Design the rear wall of a sheet-metal hood that shelters a rail cart's control box. The hood hangs on the cart's end plate by this wall.

With x from the hood's middle and z from the floor, the hood's side walls have their inner faces at x = ±296 and its roof at z = 511, with an inside corner radius of 4. Its floor's top is at z = 59. All four are welded to this wall.

Four M10 bolts clamp box, wall and end plate together, at x = ±225, z = 372 and x = ±170, z = 95. Eight leads up to 9 mm thick pass at z = 310, at x = -152, -116, -80, 72, 108, 144, 180 and 216. Some run on at a slant.

The hood and its fittings weigh about 28 kg, centred 100 in front. Hot loads stand close by, so an insulating panel, 584 x 444 and 12 thick, is glued to the wall's front, on bare steel. It ends 4 short of the wall's edges all round. At each bolt a steel spacer, 20 across, stands between box and wall and passes through the panel. 60 a year.

The wall is a flat S235 sheet, laser-cut and welded into the hood. It measures 592 x 452, to fill the space between walls, roof and floor, and its upper corners are rounded to 4 to follow the bends.

For the leads I cut two long slots, not eight holes. They are 36 high, 108 and 180 long overall. A slanting lead then has room and does not rub on a tight steel edge, and two cut-outs replace eight. Between them 116 mm of sheet stay whole.

The bolts get 11 mm holes. The hood's 28 kg at 100 mm makes 27 N m. Over bolt rows 277 apart that is only about 100 N of pull, so 4 mm sheet is stiff enough, and thick enough to weld without much warping. Paint goes on with the finished hood, before the panel is glued in. The panel's 584 x 444 on the wall's front is masked, because the adhesive needs bare steel.

The model, in FreeCAD:

```python
"""Hood back, drawn lying flat: y is the height above the floor, and z = 0 is the face on the end plate."""

import FreeCAD as App
import Part
from FreeCAD import Vector

HOOD_W = 600
HOOD_H = 460
HOOD_Z = 55
HOOD_T = 4
HOOD_R = 4
CAB_BOLTS = ((-225, 372), (225, 372), (-170, 95), (170, 95))  # x and z
GLAND_Z = 310
GLAND_X = (-152, -116, -80, 72, 108, 144, 180, 216)
GLAND_SLOT = 36
CLEAR = {4: 4.5, 6: 6.6, 8: 9, 10: 11, 12: 13.5, 16: 17.5}  # clearance holes of ISO 273


def holes(d, places):
    """Round holes, to subtract."""
    return [Part.makeCylinder(d / 2, HOOD_T, Vector(x, y, 0)) for x, y in places]


def gland_slots():
    """Two slots for the leads, in x and height above the floor."""
    slots = []
    r = GLAND_SLOT / 2
    for row in ([x for x in GLAND_X if x < 0], [x for x in GLAND_X if x > 0]):
        x0, x1 = row[0], row[-1]
        a = Vector(x0, GLAND_Z - r, 0)
        b = Vector(x1, GLAND_Z - r, 0)
        c = Vector(x1, GLAND_Z + r, 0)
        d = Vector(x0, GLAND_Z + r, 0)
        wire = Part.Wire([
            Part.LineSegment(a, b).toShape(),
            Part.Arc(b, Vector(x1 + r, GLAND_Z, 0), c).toShape(),
            Part.LineSegment(c, d).toShape(),
            Part.Arc(d, Vector(x0 - r, GLAND_Z, 0), a).toShape(),
        ])
        slots.append(Part.Face(wire).extrude(Vector(0, 0, HOOD_T)))
    return slots


back = Part.makeBox(
    HOOD_W - 2 * HOOD_T,
    HOOD_H - 2 * HOOD_T,
    HOOD_T,
    Vector(-HOOD_W / 2 + HOOD_T, HOOD_Z + HOOD_T, 0),
)
top = HOOD_Z + HOOD_H - HOOD_T
corners = [
    e for e in back.Edges
    if abs(e.CenterOfMass.z - HOOD_T / 2) < 0.01 and abs(e.CenterOfMass.y - top) < 0.01
]
back = back.makeFillet(HOOD_R, corners)
back = back.cut(gland_slots() + holes(CLEAR[10], CAB_BOLTS))

result = back
Part.show(result)
```
